- Three of these posts hang a clockwork motor under a wooden board without passing on its noise. Need: 1,200 a year.
- Datum: the top of the motor's plate. An M5 stud stands 8.3 mm above it, and the post tightens down on the plate.
- The board is 12 mm thick, its underside 30 mm above the datum, with an 11 mm hole lined by a rubber sleeve of 7.8 mm bore.
- A rubber washer, 16 mm outside, 7.8 mm bore and 3 mm thick, lies on each side of the board. Each should be squeezed to 2.4 mm, however hard the screw is tightened.
- From above comes an M5 x 10 screw with a 1.2 mm steel washer.
- Motor, platter and record weigh about 5 kg over the three posts.

The squeeze must not depend on the fitter, so the top screw's washer seats on solid metal. An 8 mm neck, 12 + 2 × 2.4 = 16.8 mm long, sets the distance. Below it the body is 27.6 mm long, which puts its shoulder 2.4 mm under the board.

The body is 13 mm hexagon, so a spanner can tighten it on the stud, and its shoulder carries the lower washer. I turn it from free-cutting steel bar and zinc plate it. Both ends are tapped M5, 12 mm deep, with core holes to 14.4 mm; the stud uses 8.3 mm and the screw 8.8 mm. The load is only about 16 N a post, so the threads and rubber set the sizes, and strength does not.

CAD program (FreeCAD, mm):

```python
"""Hanger. The motor screw seats on its neck, whose length sets the rubbers' squeeze."""

import math

import FreeCAD as App
import Part
from FreeCAD import Vector

TOP_Z = 188
BOARD = 12
UPPER_Z = 143
PLATE = 3
STUD = 5
HANGER_AF = 13
HANGER_NECK = 8
HANGER_THREAD_L = 12
RUBBER = 3
SQUEEZE = 0.6
PITCH = {1.6: 0.35, 2: 0.4, 3: 0.5, 4: 0.7, 5: 0.8, 6: 1}
HANGER_L = TOP_Z - BOARD - RUBBER + SQUEEZE - UPPER_Z - PLATE
HANGER_NECK_L = BOARD + 2 * (RUBBER - SQUEEZE)


def tapped(part, pos, direction, d, depth):
    """A blind thread with its deeper core hole."""
    thread = Part.makeCylinder(d / 2, depth, pos, direction)
    core = Part.makeCylinder((d - PITCH[d]) / 2, depth + 3 * PITCH[d], pos, direction)
    return part.cut(thread.fuse(core))


radius = HANGER_AF / math.cos(math.pi / 6) / 2
corners = [
    Vector(radius * math.cos(i * math.pi / 3), radius * math.sin(i * math.pi / 3), 0)
    for i in range(6)
]
hexagon = Part.Face(Part.makePolygon(corners + [corners[0]]))
part = hexagon.extrude(Vector(0, 0, HANGER_L))
neck = Part.makeCylinder(HANGER_NECK / 2, HANGER_NECK_L, Vector(0, 0, HANGER_L))
part = part.fuse(neck)
part = tapped(part, Vector(0, 0, 0), Vector(0, 0, 1), STUD, HANGER_THREAD_L)
part = tapped(
    part,
    Vector(0, 0, HANGER_L + HANGER_NECK_L),
    Vector(0, 0, -1),
    STUD,
    HANGER_THREAD_L,
)

result = part
Part.show(result)
```
